We need the dark face cover of a toy astronaut. It hides the inside when the eyes are off and lets blue light through when they are on. It continues the head's surface, an oval 130 wide and 100 deep at its fullest.

Datum: middle of the toy's base, parting plane y = 0, front negative. Seen from the side, a line swings through y -14, -29.5 and -8.5 at heights 139, 103 and 70, before rounding. A black liner's 1.4 mm flange lies between that line and your rim. The front shell's edge lies 0.2 behind the line, so that the cover can go in that much further and its hooks drop.

The ABS shell offers four catches facing backward at y -5, each of three ribs 0.95 thick. The outer faces of your tabs lie at x ±51.5, height 134.5, turned up 25 degrees, and at x ±54.2, height 86; the catch ribs begin 0.2 further out. Room at each is 8.3 wide and 2.7 deep inward. After fitting, ribs of the rear shell close in 0.2 behind.

A child may pull with 90 N anywhere. No visible fixings. 50,000 a year.

Polycarbonate suits both jobs: it can be tinted yet clear, and it bends at a snap without cracking. I mould it in one piece with a 1.6 mm wall and four tabs on the inside, where they do not show. A slide on each side of the tool forms the hooks.

Each tab is 1.8 thick and just under 8 wide. Its 1.4 hook is 3 mm long, the last 2.5 of it a lead-in ramp. The shortest tab stands free for about 13 behind the rim, so pushing it in strains the root by 1.5 x 1.8 x 1.4 / 13² = 2.2 %, which polycarbonate stands in a snap made once. The hook face is square to the pull, so it does not cam itself out.

To pass its catch the hook bends in by 1.2, and the tip, 3 further on, by about 1.6. The tip's inner face already lies 1.6 in, so the tab needs 3.2 of depth and the 2.7 at hand is too little. I ask the designers of shell and liner for 3.4 at each tab.

With the rear ribs 0.2 behind, about 1.0 of overlap is sure. Shared by four hooks, 90 N is 22 N each. If a pull at the chin puts it all on two, each bears 45 / (3 x 0.95 x 1.0) = 16 MPa on the catch ribs, before any prying. Prying about the top edge makes it 90 x (163 - 62) / (163 - 86) = 118 N on the two, 59 N each or 21 MPa.

A pull at the top edge, height 163, pries about the rim's rear corners at height 74. That puts 90 x (163 - 74) / (134.5 - 74) = 132 N on the upper two hooks, 66 N each or 66 / (3 x 0.95 x 1.0) = 23 MPa. A pull at the rim beside one upper hook is worse, as nearly all of it comes on that hook: 90 / (3 x 0.95 x 1.0) = 32 MPa. Higher up the rim, at height 150, it pries as well: 90 x (150 - 74) / (134.5 - 74) = 113 N, about nine tenths of it on the nearer hook, or 36 MPa. ABS yields at about 40, so the catches hold.

That is why the hooks are 1.4. Hooks of 0.9 would have only 0.5 of sure overlap. Their catches would bear 46 MPa in the pull at the top edge and 63 MPa in the one beside a hook, and so yield at about 78 N and 57 N, not 90.

CAD program (build123d, mm):

```python
"""Visor."""

import math
from functools import cache
from build123d import *

SIDES = (1, -1)
DRAFT = 0.6
PLAY = 0.2  # between two mouldings, each good to 0.1
HEAD = [(0, 167), (20, 165), (40, 157), (55, 141.5), (63, 122), (65, 103), (62, 83), (53.5, 67), (34, 55), (0, 50)]
HEAD_WIDTH, HEAD_DEPTH = 130, 100
VISOR_EDGE = [(-24, 175), (-14, 139), (-29.5, 103), (-8.5, 70), (-34, 61), (-70, 56)]
VISOR_ROUNDS = [40, 24, 8, 50]
VISOR_WALL = 1.6
MASK_FLANGE = 1.4
TABS = [(51.5, 134.5, 25), (54.2, 86, 0)]  # x, z of the outer face and the angle it looks out at
TAB_W, TAB_T, TAB_ROOT_Y, CATCH_Y, BARB, BARB_RAMP = 8, 1.8, -24, -5, 1.4, 3  # to bend, each tab needs room 3.4 deep inward from its outer face


def tan(degrees):
    return math.tan(math.radians(degrees))


def at_y(y):
    """The plane at that depth, facing the user, with x and z as its axes."""
    return Plane.XZ.offset(-y)


def drafted(x, z, w, h, y0, y1, outline=Rectangle, angle=0, draft=DRAFT):
    """A rib or pocket along y: w by h at y0, growing by the draft toward y1."""
    with BuildPart() as block:
        for y in (y0, y1):
            grow = 2 * abs(y - y0) * tan(draft)
            with BuildSketch(at_y(y)), Locations(Location((x, z), angle)):
                outline(w + grow, h + grow)
        loft(ruled=True)
    return block.solid()


@cache
def head(inset=0.0):
    ends = [Vector(1, 0, 0), Vector(-1, 0, 0)]
    line = Edge.make_spline([Vector(r, 0, z) for r, z in HEAD], ends)
    line = Edge.make_spline([line @ (k / 24) + (line % (k / 24)).cross(Vector(0, -inset, 0)) for k in range(25)], ends)
    flatten = Matrix([[1, 0, 0, 0], [0, (HEAD_DEPTH - 2 * inset) / (HEAD_WIDTH - 2 * inset), 0, 0], [0, 0, 1, 0]])
    dome = Face.revolve(line, 180, -Axis.Z).transform_geometry(flatten)
    return Solid(Shell([dome, Face(Wire([e for e in dome.edges() if e.length > 1]))])).fix()


@cache
def visor_zone(grow=0.0):
    """All that lies in front of the visor's edge; grow moves that edge back."""
    with BuildPart() as zone:
        with BuildSketch(Plane.YZ) as side:
            Polygon(*VISOR_EDGE, (VISOR_EDGE[-1][0], VISOR_EDGE[0][1]), align=None)
            for spot, r in zip(VISOR_EDGE[1:], VISOR_ROUNDS):
                fillet(side.vertices().sort_by_distance((*spot, 0))[0], r)
            if grow:
                offset(amount=grow)
        extrude(amount=HEAD_WIDTH, both=True)
    return zone.solid()


def tab_places():
    """For each visor tab: x points outward from its outer face, y to the back."""
    return [Location((s * x, 0, z), (0, -90 + s * (90 - angle), 0)) for x, z, angle in TABS for s in SIDES]


def at_tabs(*solids):
    return [place * solid for place in tab_places() for solid in solids]


def visor_tabs():
    """Four snap tabs with a lead-in ramp"""
    hook, tip = CATCH_Y, CATCH_Y + BARB_RAMP
    with BuildPart() as tab:
        with BuildSketch():
            Polygon((0, TAB_ROOT_Y), (0, hook), (BARB, hook), (BARB - 0.05, hook + 0.5), (-PLAY, tip), (0.2 - TAB_T, tip), (-TAB_T, TAB_ROOT_Y), align=None)
        extrude(amount=TAB_W, both=True)
        add(drafted(0, 0, 10, TAB_W - 0.6, tip + 1, TAB_ROOT_Y - 1), mode=Mode.INTERSECT)
    return at_tabs(tab.solid())


@cache
def visor_inside():
    with BuildPart() as room:
        add(head(VISOR_WALL))
        add(at_tabs(drafted(2.5 - TAB_T, 0, 5, TAB_W, -10, -40)), mode=Mode.SUBTRACT)
    return room.solid()


with BuildPart() as tabs:
    add(visor_tabs())
    add(head(VISOR_WALL / 2), mode=Mode.INTERSECT)
with BuildPart() as visor:
    add(head())
    add(visor_zone(-MASK_FLANGE), mode=Mode.INTERSECT)
    add(visor_inside(), mode=Mode.SUBTRACT)
    add(tabs)

result = visor.part
```
